- This is the hull of a small quadcopter. It fences four propellers, houses the video transmitter and stands on the ground.
- Datum: centre of the rotors at ground level, nose toward -y.
- Propellers: 50.8 mm across at (±37.2, ±28.7); tips pass between z 14.7 and 17.
- It hangs from M2 screws at (±26.5, 0) below z 29.5, (±14.5, -50.6) below z 27, and (0, 34.6) below z 26.9.
- Transmitter: 34.5 mm square, 15.3 high, central, turned 45°, with M2 threads underneath on a 25.5 mm square. It needs air.
- Camera: 19.6 mm wide, tilting about y -43.5, z 24.8. It sways about half a millimetre and must not touch at the sides. Level is its lowest tilt: there its lens filter, 18.6 mm square with its front at y -61.4, must rest on the hull at z 12.5.
- Two antennas with soft 3.9 mm grips, centred at (±10, 43.5, 16), lean 31° back and outward.
- Load: 20 N inward anywhere on the outside, without touching a blade.
- Damp air and crashes. 5,000 a year.

Stiffness near the blades decides this part. I mould it in one piece from PA6-GF30, whose glass keeps it stiff when damp.

The bores are 53 mm at their narrowest, 1.1 mm from the tips, and flare upward to draw air in. A 1.5 mm lip, 58.6 mm across, stiffens each ring and swells into a bumper at the outer corners. I estimate 0.5 mm left to the blades at 20 N on a corner. The free rear arcs have no such support: I estimate that they meet the blades at about 14 N, short of the 20 N asked. Before the part is made, the lip there must grow from a radius of 29.3 mm to the bumper's 31.6 mm: that makes the ring's section about six times as stiff, and over 1.4 times is needed.

The transmitter sits on a 1.4 mm floor with a large vent, hung from the rings by legs and struts. The camera's trough is thinned to about 1.2 mm beside the case, to give it room to sway.

The mould needs no slides. Its halves shut on each other in the bay's windows, along edges that lean 3.5°. The antenna seats are 3.7 mm wide, so they squeeze the grips by 0.2 mm. The posts are cored for heat-set inserts.

The part in build123d (millimetres):

```python
"""Guard."""

import functools
from math import acos, atan2, cos, degrees, hypot, radians, sin, sqrt, tan
from build123d import *

MOTOR_X, MOTOR_Y = 37.2, 28.7
MOTORS = [(MOTOR_X, MOTOR_Y), (-MOTOR_X, MOTOR_Y), (-MOTOR_X, -MOTOR_Y), (MOTOR_X, -MOTOR_Y)]
PIVOT_Y = -43.5
PIVOT_Z = 24.8
M2_CLEAR = 2.2
INSERT_D, INSERT_H = 3, 3
EAR_SLEEVE_L = 2.5
TAIL_SLEEVE_L = 1
DRAFT, SHUT_OFF = 0.6, 3.5  # of moulded walls, and of the edges along which a mould's halves shut on each other
PLATE_Z = 29.5
STACK_PITCH, STACK_TURN = 25.5, 45  # the 25.5 x 25.5 stack standard, corner forward
STACK_R = STACK_PITCH / sqrt(2)
STACK = [(0, STACK_R), (-STACK_R, 0), (0, -STACK_R), (STACK_R, 0)]
SIDE_POST, FRONT_POST, REAR_POST = (26.5, 0), (14.5, -50.6), (0, 34.6)
BRACKET_SCREW = (13.7, -34.5)
RIM_TOP, LIP_T, RING_Z = 18.5, 1.5, 13.5
LIP_Z = RIM_TOP - LIP_T
LIP_R, BORE_R = 29.3, 26.5
RING_BORE = [(BORE_R, RING_Z), (BORE_R, 14), (26.9, LIP_Z), (27.4, RIM_TOP)]
RING_OUT = (27.6, 28.5)  # at the bottom, under the lip
BUMPER_R, BUMPER_REACH, BUMPER_ANGLE = 12, 31.6, 55
WAIST_R, WAIST_WINDOW_X = 20, 54.4
BROW_Y = -MOTOR_Y - LIP_R
CHIN_Y, CHIN_HALF, CHIN_TOP, CHIN_ROOT_X = -64.5, 8.9, 14, 19
NOSE_WINDOW, WINDOW_R = (17.8, -55.3), 0.7
BROW_WALL = [(10, -57.2), (MOTOR_X, -56.1)]  # its lower front edge, from the trough to the ring
FLOOR_Z, FLOOR_T = 1.8, 1.4
FLOOR_TOP = FLOOR_Z + FLOOR_T
FLOOR_SIDE, FLOOR_END, FLOOR_VENT = 35, 25.5, 23
RAMP_Y, RAMP_HALF, TROUGH_Y = -29.5, 6.6, -46.5
RAMP_SLOPE = (CHIN_TOP - LIP_T - FLOOR_Z) / (RAMP_Y - CHIN_Y)
RAMP_SLOT_Y, RAMP_SLOT_L, RAMP_SLOT_W = -47.3, 10.5, 5
RAMP_OVAL_Y, RAMP_OVAL_L, RAMP_OVAL_W = -28.2, 6.6, 8.4
TROUGH_IN, TROUGH_OUT, TROUGH_R = (8.7, 10.3), (9.5, 12.4), 1.6  # half widths at z = 0 and at the rim
SWAY_WALL, SWAY_FRONT = 1.2, (-50, -54)  # the trough's wall beside the camera's case, and where this relief ends at z = 0 and at the top
BAY_R, BAY_HALF, BAY_REAR, BAY_FRONT = 28.3, 23.9, 32, -34
LEG_OUT, LEG_HALF = 25.5, 2.7  # half its width at the floor; it widens toward the rings
SKIRT_Z, SKIRT_X = 8.2, 18.2
STRUT_X, KEEL_HALF = 6.9, (0.7, 1.3)
POST_D = 4.8
POST_CORE_D = 2.3
POST_CORE_Z = RIM_TOP + 0.5
POST_BLEND, SIDE_POST_BLEND = 1.5, 3
EAR_Z = PLATE_Z - EAR_SLEEVE_L
GUSSET_TIP, GUSSET_T, GUSSET_TOP = (11.2, -57), 1.2, 25.5
CUP_AT, CUP_TURN, CUP_L, CUP_W, CUP_WALL, NOTCH_Y = (10, 43.5), 61.5, 6.8, 4, 1, 38
CUP_MOUTH_Z, CUP_Z, CUP_SEAT, CUP_LEDGE, CUP_SEAT_WALL = 17.2, 11.2, 3.7, 1.1, 1.2  # under the oval mouth a leaning seat squeezes the antenna, down to a ledge
CAMERA_L = 24
CAMERA_BACK = 7.5
AXIS_DROP = 3
LENS_FRONT = CAMERA_BACK - CAMERA_L
FILTER_SIDE = 18.6
GLASS_T = 0.7
FILTER_LIP = 0.7
CARRIER_T = 1.6
CARRIER_Z = PLATE_Z - CARRIER_T
TAIL_EAR_Z = CARRIER_Z - TAIL_SLEEVE_L
ROD_Z = 16
ROD_LEAN = 31
ROD_GRIP = 3.2
UP = (Align.CENTER, Align.CENTER, Align.MIN)
DOWN = (Align.CENTER, Align.CENTER, Align.MAX)
SLOPE, SHUT_SLOPE = tan(radians(DRAFT)), tan(radians(SHUT_OFF))


def polar(r, angle, centre=(0, 0)):
    return centre[0] + r * cos(radians(angle)), centre[1] + r * sin(radians(angle))


def turned(point, angle):
    return polar(hypot(*point), degrees(atan2(point[1], point[0])) + angle)


def flipped(points):
    return [(-p[0], *p[1:]) for p in points]


def both_sides(half):
    """The whole outline from its half on the +x side."""
    return half + flipped([p for p in half[::-1] if p[0]])


def shape(points, plane=Plane.XY):
    """A flat face through corners (a, b) or (a, b, radius)."""
    corners, arcs = [Vector(*p[:2]) for p in points], []
    for k, p in enumerate(points):
        here = corners[k]
        back, on = (corners[k - 1] - here).normalized(), (corners[(k + 1) % len(points)] - here).normalized()
        r, half = p[2] if len(p) > 2 else 0, acos(back.dot(on)) / 2
        arcs.append([here + back * r / tan(half), here + (back + on).normalized() * (r / sin(half) - r), here + on * r / tan(half)] if r else [here])
    edges = []
    for arc, following in zip(arcs, arcs[1:] + arcs[:1]):
        if len(arc) == 3:
            edges.append(Edge.make_three_point_arc(*arc))
        if (following[0] - arc[-1]).length > 1e-6:
            edges.append(Edge.make_line(arc[-1], following[0]))
    face = Face(Wire(edges))
    return plane * (face if face.normal_at().Z > 0 else -face)


def level(z):
    return Plane.XY.offset(z)


def spun(points):
    """A body of revolution about z through (radius, z)."""
    with BuildPart() as body:
        revolve(shape(points, Plane.XZ), Axis.Z)
    return body.part


def rib(profile, low, high, x=0):
    """A side profile (y, z) as a drafted wall about x; low and high are (half thickness, z)."""
    with BuildPart() as wall:
        extrude(shape(profile, Plane.YZ), amount=70, both=True)
        extrude(shape([(x - low[0], low[1]), (x + low[0], low[1]), (x + high[0], high[1]), (x - high[0], high[1])], Plane.XZ), amount=70, both=True, mode=Mode.INTERSECT)
    return wall.part


SIDE_POSTS, FRONT_POSTS, BRACKET_SCREWS = ([p, *flipped([p])] for p in (SIDE_POST, FRONT_POST, BRACKET_SCREW))


def ramp(y):
    """Height of the ramp's underside."""
    return FLOOR_Z + (RAMP_Y - y) * RAMP_SLOPE


def leg_edge(z):
    """Half the width of a side leg."""
    return LEG_HALF + SHUT_SLOPE * (z - FLOOR_Z)


def brow(drop):
    """The rim's top in side view, lowered by drop: level, then falling to the chin."""
    return [(70, RIM_TOP - drop), (BROW_Y, RIM_TOP - drop), (2 * CHIN_Y - BROW_Y, 2 * CHIN_TOP - RIM_TOP - drop)]


def waist_centre():
    return MOTOR_X + sqrt((LIP_R + WAIST_R) ** 2 - MOTOR_Y ** 2), 0


def rim_outline():
    rear, front = MOTORS[0], MOTORS[3]
    offset = BUMPER_REACH - BUMPER_R
    spread = degrees(acos((LIP_R - BUMPER_R) / offset))
    waist = waist_centre()
    meet = degrees(atan2(MOTOR_Y, waist[0] - MOTOR_X))
    bend = degrees(atan2(BROW_Y - CHIN_Y, CHIN_ROOT_X - CHIN_HALF))
    with BuildSketch() as outline:
        with BuildLine():
            Polyline((0, CHIN_Y), (CHIN_HALF, CHIN_Y), polar(-6, bend, (CHIN_ROOT_X, BROW_Y)))
            TangentArc(polar(-6, bend, (CHIN_ROOT_X, BROW_Y)), (CHIN_ROOT_X + 6, BROW_Y), tangent=polar(1, bend))
            Line((CHIN_ROOT_X + 6, BROW_Y), (MOTOR_X, BROW_Y))
            for centre, way, end in ((front, -1, 90), (rear, 1, 155)):
                a, b = way * (BUMPER_ANGLE - spread), way * (BUMPER_ANGLE + spread)
                knob = polar(offset, way * BUMPER_ANGLE, centre)
                CenterArc(centre, LIP_R, -way * meet, a + way * meet)
                Line(polar(LIP_R, a, centre), polar(BUMPER_R, a, knob))
                CenterArc(knob, BUMPER_R, a, b - a)
                Line(polar(BUMPER_R, b, knob), polar(LIP_R, b, centre))
                CenterArc(centre, LIP_R, b, way * end - b)
            CenterArc(waist, WAIST_R, 180 - meet, 2 * meet)
            Polyline(polar(LIP_R, 155, rear), (6.3, 42.5), (1.2, NOTCH_Y), (0, NOTCH_Y), (0, CHIN_Y))
        make_face()
        mirror(about=Plane.YZ)
    return outline.sketch


def rim_windows():
    """The triangles between the rings and beside the nose."""
    with BuildSketch() as windows:
        Polygon((MOTOR_X + 2, 0), (WAIST_WINDOW_X, -8), (WAIST_WINDOW_X, 8), align=None)
        Polygon(NOSE_WINDOW, (30, NOSE_WINDOW[1]), (NOSE_WINDOW[0], -46), align=None)
        with Locations(MOTORS[0], MOTORS[3]):
            Circle(LIP_R - 0.3, mode=Mode.SUBTRACT)
        fillet(windows.vertices(), WINDOW_R)
        mirror(about=Plane.YZ)
    return windows.sketch


@functools.cache
def bay_room():
    """The transmitter's bay and the camera's trough, open to the top."""
    top, fall = RIM_TOP + SIDE_POST_BLEND, SLOPE * RIM_TOP
    # a flat behind the chin stops the filter with the camera level
    stop_y, stop_z = PIVOT_Y + LENS_FRONT - FILTER_LIP - GLASS_T - 0.2, PIVOT_Z - AXIS_DROP - FILTER_SIDE / 2
    stop = [(stop_y - 1.2, ramp(stop_y - 1.2) + FLOOR_T), (stop_y, stop_z), (RAMP_Y - (stop_z - FLOOR_TOP) / RAMP_SLOPE, stop_z)]
    bed = [(CHIN_Y - 2, top), (CHIN_Y - 2, ramp(CHIN_Y - 2) + FLOOR_T), *stop, (RAMP_Y, FLOOR_TOP), (FLOOR_END - 1, FLOOR_TOP), (BAY_REAR - 0.2, 15.5), (BAY_REAR, top)]
    with BuildPart() as room:
        add(rib([(BAY_FRONT, 0), (40, 0), (40, top), (BAY_FRONT, top)], (BAY_HALF - fall, 0), (BAY_HALF, top)))
        add(rib([(-70, 0), (RAMP_Y, 0), (RAMP_Y, top), (-70, top)], (TROUGH_IN[0], 0), (TROUGH_IN[1] + 0.15, top)))
        # room for the camera to sway on its soft bracket without touching the guard
        low, high = (TROUGH_OUT[0] - SWAY_WALL + (TROUGH_OUT[1] - TROUGH_OUT[0]) * z / RIM_TOP for z in (0, top))
        add(rib([(SWAY_FRONT[0], 0), (RAMP_Y, 0), (RAMP_Y, top), (SWAY_FRONT[1], top)], (low, 0), (high, top)))
        extrude(shape(bed, Plane.YZ), amount=30, both=True, mode=Mode.INTERSECT)
        with Locations(*MOTORS):
            Cone(BAY_R + fall, BAY_R, top, align=UP, mode=Mode.SUBTRACT)
    return room.part


def cup_body(grow, z, slope=SLOPE):
    """The oval of an antenna cup, narrowing downward to z."""
    with BuildPart() as cup:
        for height in (z, RIM_TOP):
            with BuildSketch(level(height)):
                less = 2 * slope * (RIM_TOP - height)
                SlotOverall(CUP_L + 2 * grow - less, CUP_W + 2 * grow - less)
        loft()
    return cup.part


def by_rod(aside, along):
    """A place in a cup's side view, from the antenna's own axes."""
    x, z = turned((aside, along), -ROD_LEAN)
    return x, ROD_Z + z


def cup_part(side, grow, slope=SLOPE):
    """What lies both in a side view and in a cup's oval."""
    with BuildPart() as part:
        add(cup_body(grow, CUP_Z, slope))
        extrude(shape(side, Plane.XZ), amount=CUP_W, both=True, mode=Mode.INTERSECT)
    return part.part


def cup_outside():
    wall, floor = CUP_SEAT / 2 + CUP_SEAT_WALL, -ROD_GRIP - CUP_SEAT_WALL
    return cup_part([by_rod(wall, floor), by_rod(wall, 9), by_rod(-9, 9), by_rod(-9, floor)], CUP_WALL)


def cup_cores():
    """The antenna's seat: a ramp with a ledge, open to the top, and the overhang across from it, open to the bottom, where the cable leaves."""
    half, grow = CUP_SEAT / 2, (CUP_SEAT - CUP_W) / 2
    lip = by_rod(-half, (CUP_MOUTH_Z - by_rod(-half, 0)[1]) / cos(radians(ROD_LEAN)))
    ledge = by_rod(half - CUP_LEDGE, -ROD_GRIP)
    return (cup_part([lip, ledge, by_rod(half, -ROD_GRIP), by_rod(half, 5), (lip[0] - 0.1, RIM_TOP + 1)], grow + 0.04),
            cup_part([lip, by_rod(-half, -9), (ledge[0] + 0.1, CUP_Z - 1), ledge], grow - 0.04, -SLOPE))


CUPS = [Location((*CUP_AT, 0), CUP_TURN), Location((-CUP_AT[0], CUP_AT[1], 0), 180 - CUP_TURN)]
POSTS = [*((p, PLATE_Z) for p in SIDE_POSTS), *((p, EAR_Z) for p in FRONT_POSTS), (REAR_POST, TAIL_EAR_Z)]


def post(top, blend):
    foot, z = POST_D / 2 + SLOPE * (top - RIM_TOP), RIM_TOP - 0.05
    return spun([(0, z), (foot + blend, z), (foot, z, blend), (POST_D / 2, top), (0, top)])


def rim_walls():
    """The walls under the lip that tie the left rings to each other and to the trough."""
    gap = LIP_R + WAIST_R + 0.1
    with BuildPart() as walls:
        add(rib([(-12, RING_Z), (12, RING_Z), (12, LIP_Z), (-12, LIP_Z)], (3.9, RING_Z), (4, LIP_Z), WAIST_WINDOW_X + 4))
        with Locations((*waist_centre(), RING_Z)):
            Cone(gap - RING_OUT[0], gap - RING_OUT[1], LIP_Z - RING_Z, align=UP, mode=Mode.SUBTRACT)
        loft([shape([*((a, b - flare) for a, b in BROW_WALL), *((a, NOSE_WINDOW[1] - draft) for a, _ in BROW_WALL[::-1])], level(z))
              for z, flare, draft in ((RING_Z, 0, 0.1), (LIP_Z, RING_OUT[1] - RING_OUT[0] - 0.2, 0))])
    return walls.part


def skirt_wall():
    """The wall under the front left ring, beside the nose."""
    fall = SLOPE * (RING_Z - SKIRT_Z)
    with BuildPart() as skirt:
        with Locations(MOTORS[3]):
            add(spun([(0, SKIRT_Z), (RING_OUT[0] - fall, SKIRT_Z), (RING_OUT[0], RING_Z), (0, RING_Z)]))
        extrude(shape([(0, SKIRT_Z), (SKIRT_X - 1.6, SKIRT_Z), (SKIRT_X, RING_Z), (0, RING_Z)], Plane.XZ), amount=60, mode=Mode.INTERSECT)
        extrude(shape([(-60, SKIRT_Z), (-41, SKIRT_Z), (-36.5, RING_Z), (-60, RING_Z)], Plane.YZ), amount=30, mode=Mode.INTERSECT)
    return skirt.part


def front_struts():
    """The block from the floor to the rings that the bay parts into two struts."""
    return rib([(RAMP_Y, FLOOR_Z), (-25.3, FLOOR_Z), (-22.5, RING_Z), (-34.5, RING_Z)], (12, 0), (12, RING_Z))


def trough_body():
    side = [(CHIN_Y, CHIN_TOP - LIP_T), (TROUGH_Y, ramp(TROUGH_Y)), (-38, RING_Z + 0.5), (-38, RIM_TOP), (BROW_Y, RIM_TOP), (CHIN_Y, CHIN_TOP)]
    with BuildPart() as trough:
        add(rib(side, (TROUGH_OUT[0], 0), (TROUGH_OUT[1], RIM_TOP)))
        fillet(trough.edges().filter_by(lambda e: abs(e.center().Z - ramp(e.center().Y)) < 0.01 and abs(e.center().X) > 1), TROUGH_R)
    return trough.part


with BuildPart() as guard:
    # rim, falling to the chin, and the trough under the camera
    extrude(shape(brow(0) + brow(LIP_T)[::-1], Plane.YZ), amount=70, both=True)
    add(trough_body())
    # posts, blended into the rim
    for (x, y), top in POSTS:
        with Locations((x, y)):
            add(post(top, SIDE_POST_BLEND if (x, y) in SIDE_POSTS else POST_BLEND))
    extrude(rim_outline(), amount=PLATE_Z, dir=(0, 0, 1), mode=Mode.INTERSECT)
    extrude(level(LIP_Z) * rim_windows(), amount=LIP_T + POST_BLEND, dir=(0, 0, 1), mode=Mode.SUBTRACT)
    # rings, and the web and walls that tie them
    with Locations(*[(x, y, RING_Z) for x, y in MOTORS]):
        Cone(*RING_OUT, LIP_Z - RING_Z, align=UP)
    add(rib([(-38.5, RING_Z), (BAY_REAR + 1.3, RING_Z), (BAY_REAR + 1.5, LIP_Z), (-39, LIP_Z)], (LEG_OUT, RING_Z), (LEG_OUT + 0.1, LIP_Z)))
    add(rim_walls())
    add(rim_walls().mirror(Plane.YZ))
    add([cup * cup_outside() for cup in CUPS])
    # floor and ramp
    extrude(shape([(*turned(p, STACK_TURN), 3) for p in both_sides([(FLOOR_SIDE / 2, FLOOR_SIDE / 2), (FLOOR_SIDE / 2, -FLOOR_SIDE / 2)])], level(FLOOR_Z)), amount=FLOOR_T)
    spine = [(TROUGH_Y - 1, ramp(TROUGH_Y - 1)), (RAMP_Y, FLOOR_Z), (FLOOR_END - 1, FLOOR_Z), (FLOOR_END - 1, FLOOR_TOP), (RAMP_Y, FLOOR_TOP), (TROUGH_Y - 1, ramp(TROUGH_Y - 1) + FLOOR_T)]
    extrude(shape(spine, Plane.YZ), amount=RAMP_HALF, both=True)
    # side legs, front struts and skirts, rear struts
    add(rib(both_sides([(leg_edge(z), z) for z in (RING_Z, FLOOR_Z)]), (LEG_OUT - 0.2, FLOOR_Z), (LEG_OUT, RING_Z)))
    add(front_struts())
    add(skirt_wall())
    add(skirt_wall().mirror(Plane.YZ))
    for way in (1, -1):
        add(rib([(21, FLOOR_TOP), (22, 0), (FLOOR_END + 0.5, 0), (BAY_REAR + 1.3, RING_Z), (21, RING_Z)], (0.5, 0), (0.75, RING_Z), way * STRUT_X))
    # bores, flaring toward the air that comes in from above
    with Locations(*MOTORS):
        add(spun([(0, 0), (BORE_R + SLOPE * RING_Z, 0), *RING_BORE, (BAY_R - 0.3, RIM_TOP + SIDE_POST_BLEND), (0, RIM_TOP + SIDE_POST_BLEND)]), mode=Mode.SUBTRACT)
    add(bay_room(), mode=Mode.SUBTRACT)
    for core in (cup_body(0, CUP_MOUTH_Z), *cup_cores()):
        add([cup * core for cup in CUPS], mode=Mode.SUBTRACT)
    # feet and keel
    for way in (1, -1):
        add(rib([(-2, 0), (2, 0), (LEG_HALF, FLOOR_Z), (-LEG_HALF, FLOOR_Z)], (0.55, 0), (0.8, FLOOR_Z), way * (LEG_OUT - 1)))
    add(rib([(-41.5, ramp(-41.5) + 0.5), (-37, 0), (-33, 0), (-32, ramp(-32) + 0.5)], (KEEL_HALF[0], 0), (KEEL_HALF[1], 7)))
    # openings in ramp and floor; the transmitter's screws are on the 25.5 mm stack pattern
    with BuildSketch():
        with Locations((0, RAMP_SLOT_Y)):
            RectangleRounded(RAMP_SLOT_W, RAMP_SLOT_L, 2)
        with Locations((0, RAMP_OVAL_Y)):
            SlotOverall(RAMP_OVAL_W, RAMP_OVAL_L)
        RectangleRounded(FLOOR_VENT, FLOOR_VENT, 5, rotation=STACK_TURN)
        with Locations(*STACK):
            Circle(M2_CLEAR / 2)
    extrude(amount=RING_Z, mode=Mode.SUBTRACT)
    # gussets; the posts are cored for heat-set inserts
    for way in (1, -1):
        run = Vector(way * (GUSSET_TIP[0] - FRONT_POST[0]), GUSSET_TIP[1] - FRONT_POST[1])
        fin = rib([(0, RIM_TOP), (run.length, RIM_TOP), (run.length, RIM_TOP + 0.4), (1, GUSSET_TOP), (0, GUSSET_TOP)], (GUSSET_T / 2, RIM_TOP), (GUSSET_T / 2 - 0.1, GUSSET_TOP))
        add(Location((way * FRONT_POST[0], FRONT_POST[1], 0), degrees(atan2(-run.X, run.Y))) * fin)
    for (x, y), top in POSTS:
        with Locations((x, y, top)):
            Cylinder(INSERT_D / 2, INSERT_H, align=DOWN, mode=Mode.SUBTRACT)
            Cone(POST_CORE_D / 2 - 0.1, POST_CORE_D / 2, top - POST_CORE_Z, align=DOWN, mode=Mode.SUBTRACT)

result = guard.part
```
